- Brings rinse water at 2 bar from a roof valve to a hand valve in a solvent cabinet's front.
- Datum: the tube's seat in the hand valve. x to the right, y to the rear, z up. The tube enters that valve toward the front.
- Roof valve: seat at x −138.8, y +162, z +1,059.5; the tube enters upward.
- Both valves take 1/4 in (6.35 mm) tube, 12 mm deep.
- Two spring clips hold the vertical run below the roof valve, at z +271 and +671.
- Obstacle: a solvent sample tube of the same diameter runs front to rear at x −90, z 0.
- Exhausted space with solvent vapour.
- 60 a year.

The sample tube sets the route. Going straight down and across at valve height would run into it. The line therefore drops from the roof to z +121, crosses there, goes down to the valve's height and turns forward. That leaves 115 mm between the two tubes where they cross, at the price of one more bend.

It is a single length of 6.35 × 0.9 tube in 316L, bent three times at a radius of 20 mm. With no joints between the valves, only the two at the tube's ends can leak water inside the cabinet. Pressure hardly matters: 0.2 × 4.55 / (2 × 0.9) is 0.5 MPa in the wall.

The long upper leg stays straight so that both clips can snap onto it. The last leg is 162 mm long, which leaves ample straight tube beyond its bend for the 12 mm that enters the valve.

The part in CadQuery (millimetres):

```python
"""Flush line.

The origin is the tube's upper end, at its seat in the roof valve. The seat in the hand valve lies at x +138.8, y -162, z -1059.5 from it.
"""

import cadquery as cq

TOP = 2100
SKIN = 1.5
LINER = 1.2
BAY_END = 1655
COLUMN_WALL = BAY_END + LINER
COLUMN_X = 1840
RECESS_DEPTH = 100
VALVE_RECESS = (979, 1079)
HAND_VALVE_XS = (COLUMN_X - 45, COLUMN_X + 45)
HAND_VALVE_Z = sum(VALVE_RECESS) / 2
ROOF = TOP + SKIN
SOCKET_H = 25
SOCKET_TOP = ROOF + SOCKET_H
SMALL_CLIP_REACH = 90
WATER_INLET = (COLUMN_WALL + SMALL_CLIP_REACH, 300)
QUARTER_INCH, QUARTER_INCH_WALL, QUARTER_INCH_BEND = 6.35, 0.9, 20
HAND_VALVE_END = RECESS_DEPTH + 38
FLUSH_LINE_ROUTE = [(*WATER_INLET, SOCKET_TOP - 38), (*WATER_INLET, 1150), (HAND_VALVE_XS[1], WATER_INLET[1], 1150),
                    (HAND_VALVE_XS[1], WATER_INLET[1], HAND_VALVE_Z), (HAND_VALVE_XS[1], HAND_VALVE_END, HAND_VALVE_Z)]


def about(origin, points):
    return [tuple(v - o for v, o in zip(point, origin)) for point in points]


route = FLUSH_LINE_ROUTE
d = QUARTER_INCH
wall = QUARTER_INCH_WALL
radius = QUARTER_INCH_BEND

points = about(route[0], route)
path = cq.Wire.makePolygon(points).fillet(radius)

result = cq.Workplane("XY").circle(d / 2).circle(d / 2 - wall).sweep(path)
```
